Please draw the core of a pet toy's drive wheel; we need 60,000 a year. The finished wheel is 48 mm across and 29 mm wide, with a soft tread about 3 mm thick that must neither slip round nor peel off.

Measure from the tread's inboard face, outward. The axle is a 4 mm steel wire that comes in from inboard. It is round up to 12.2 mm and flares from there; from 17 to 27 mm it is flattened to 1.6 × 7.84 mm, and it ends there. The flats carry up to 31 N·mm, and the wheel must stay on without further parts.

A bearing cap on the axle ends 1.8 mm inboard of the datum and should limit the wheel's side play. Outboard, a rib of the case starts at 30.7 mm, with its underside 4.5 mm above the axle line. When a hand loads the wheel, with up to 250 N, the hub should land on that rib before the wire bends for good.

A press fit on the wire's end does the whole job of fixing, so the bore is blind. It grips the round wire with 0.08 mm of interference, and a slot beyond it grips the edges of the flat by the same amount. The boss round it is oval, 11.8 × 8 mm at its mouth, to leave plastic beside the flat. It stands 1.4 mm out of the inboard face, 0.4 mm from the bearing cap.

The body is an ABS moulding cored from inboard: a 42 mm drum with a 1.8 mm rim, a 2 mm outboard web and six ribs. Six half-round keys stand 0.6 mm out of the drum and hold the tread against slipping. Nothing in the drum's shape keeps the tread from peeling or from working off outboard, where the drum narrows, so a bond does that. The tread is moulded straight onto the drum, and its designer is asked for a grade of TPE made to bond to ABS, since a general-purpose grade may not stick. To suit, the drum is left as bare ABS, without paint, and is moulded without release agent.

Outboard, a hollow stub 8 mm across and 7 mm long reaches under the case rib with 0.5 mm to spare, and lands there under a heavy load.

The part in CadQuery (millimetres):

```python
"""Wheel hub."""

import math
import cadquery as cq

DRAFT = 1
RIB_DRAFT = 0.6
LEAD_IN = 0.4
ROOT_R = 0.8  # inside corners of the mouldings
WHEEL_D = 48
TYRE_W = 29
TYRE_T = 3
HUB_D, HUB_OUT, RIM_OUT = 8, 1.4, 0.2  # the boss and the rim stand out of the tyre's inboard face
RIM_T, WEB_T, SPOKES, SPOKE_T, KEY_D = 1.8, 2, 6, 1.5, 2
WIRE_D = 4
FLAT_L, FLAT_W, FLAT_T, FLAT_RUN = 10, 1.96 * WIRE_D, 0.4 * WIRE_D, 1.2 * WIRE_D  # pinched ends that carry the torque
HUB_LONG, HUB_GRIP, HUB_SEAT_L, HUB_MOUTH_PLAY, SLOT_TAPER = 11.8, 0.08, 5, 0.3, 0.2  # the boss is oval round the flat, and pressed on it
STUB_L, STUB_CORE_D = 7, 4.4  # on the outboard side of each hub


def tan(degrees):
    return math.tan(math.radians(degrees))


def level(z):
    return cq.Workplane("XY", origin=(0, 0, z))


def stack(*plans):
    """A solid with straight flanks through plans, each given as a height and a wire."""
    return cq.Solid.makeLoft([plan.moved(cq.Location((0, 0, z))) for z, plan in plans], True)


def hub_bore(d, play):
    """The section that takes the round wire between two arcs, d across, and passes its flat end with play."""
    half = d / 2
    x, y = (FLAT_W + play) / 2, (FLAT_T + play + SLOT_TAPER) / 2
    angle = math.atan2(y, x) + math.acos(half / math.hypot(x, y))
    touch_x, touch_y = half * math.cos(angle), half * math.sin(angle)
    return (
        cq.Workplane("XY")
        .moveTo(touch_x, touch_y)
        .lineTo(x, y)
        .lineTo(x, -y)
        .lineTo(touch_x, -touch_y)
        .threePointArc((0, -half), (-touch_x, -touch_y))
        .lineTo(-x, -y)
        .lineTo(-x, y)
        .lineTo(-touch_x, touch_y)
        .threePointArc((0, half), (touch_x, touch_y))
        .close()
        .val()
    )


def wheel_drum():
    """The outside of a wheel hub, filled: a drum with half-round keys that the tyre is moulded round."""
    # The keys stop the tyre from turning; only its bond to bare, clean ABS keeps it from peeling or working off outboard
    drum_r = WHEEL_D / 2 - TYRE_T
    drum = level(-RIM_OUT).circle(drum_r).extrude(TYRE_W + RIM_OUT, taper=DRAFT)
    keys = (
        level(-RIM_OUT)
        .polarArray(drum_r - 0.4, 180 / SPOKES, 360, SPOKES)
        .circle(KEY_D / 2)
        .extrude(TYRE_W - WEB_T, taper=DRAFT)
    )
    return drum.union(keys)


inner_r = WHEEL_D / 2 - TYRE_T - RIM_T
web_z = TYRE_W - WEB_T

# cored from the inboard side
core = (
    level(-RIM_OUT)
    .circle(inner_r)
    .extrude(web_z + RIM_OUT, taper=DRAFT)
    .faces(">Z")
    .edges()
    .fillet(ROOT_R)
)
hub = wheel_drum().cut(core)

growth = (web_z + HUB_OUT) * tan(RIB_DRAFT)
boss = (
    level(-HUB_OUT)
    .ellipse(HUB_LONG / 2, HUB_D / 2)
    .workplane(offset=web_z + HUB_OUT)
    .ellipse(HUB_LONG / 2 + growth, HUB_D / 2 + growth)
    .loft(ruled=True)
)
hub = hub.union(boss)

spoke_l = inner_r - HUB_D / 2 + 1
narrowing = 2 * (web_z - 4) * tan(RIB_DRAFT)
spoke = (
    level(4)
    .center((inner_r + HUB_D / 2) / 2, 0)
    .rect(spoke_l - narrowing, SPOKE_T - narrowing)
    .workplane(offset=web_z - 4)
    .rect(spoke_l, SPOKE_T)
    .loft(ruled=True)
)
for i in range(SPOKES):
    hub = hub.union(spoke.rotate((0, 0, 0), (0, 0, 1), i * 360 / SPOKES))

# hollow stub
stub_draft = STUB_L * tan(RIB_DRAFT)
stub = (
    cq.Workplane("XZ")
    .polyline([
        (STUB_CORE_D / 2, TYRE_W),
        (HUB_D / 2, TYRE_W),
        (HUB_D / 2 - stub_draft, TYRE_W + STUB_L),
        (STUB_CORE_D / 2 + stub_draft, TYRE_W + STUB_L),
    ])
    .close()
    .revolve(360, (0, 0, 0), (0, 1, 0))
)
hub = hub.union(stub)
hub = (
    hub.edges()
    .filter(
        lambda edge: edge.geomType() == "CIRCLE"
        and abs(edge.Center().z - TYRE_W) < 0.01
        and abs(2 * edge.radius() - HUB_D) < 0.02
    )
    .fillet(ROOT_R)
)

# Blind bore: a seat grips the round wire, and a slot beyond it the flat end
slot_z, seat_end, seat_d = web_z - FLAT_L + LEAD_IN, web_z - FLAT_L - FLAT_RUN, WIRE_D - HUB_GRIP
flare = HUB_MOUTH_PLAY + 2 * LEAD_IN
hub = hub.cut(
    stack(
        (-HUB_OUT, hub_bore(WIRE_D + flare, flare)),
        (LEAD_IN - HUB_OUT, hub_bore(WIRE_D + HUB_MOUTH_PLAY, HUB_MOUTH_PLAY)),
        (seat_end - HUB_SEAT_L, hub_bore(seat_d, 0.14)),
        (seat_end, hub_bore(seat_d, 0.03)),
        (slot_z, hub_bore(seat_d - 0.2, -HUB_GRIP)),
    )
)

# tight on the edges all the way, and on the faces toward the tip
slot = (
    level(slot_z)
    .rect(FLAT_W - HUB_GRIP, FLAT_T - HUB_GRIP + SLOT_TAPER)
    .workplane(offset=web_z - slot_z)
    .rect(FLAT_W - HUB_GRIP, FLAT_T - HUB_GRIP)
    .loft(ruled=True)
)
hub = hub.cut(slot)

# lead-in of the slot
hub = hub.cut(level(slot_z).rect(WIRE_D + 1, FLAT_T + 2 * LEAD_IN).extrude(1, taper=30))

result = hub
```
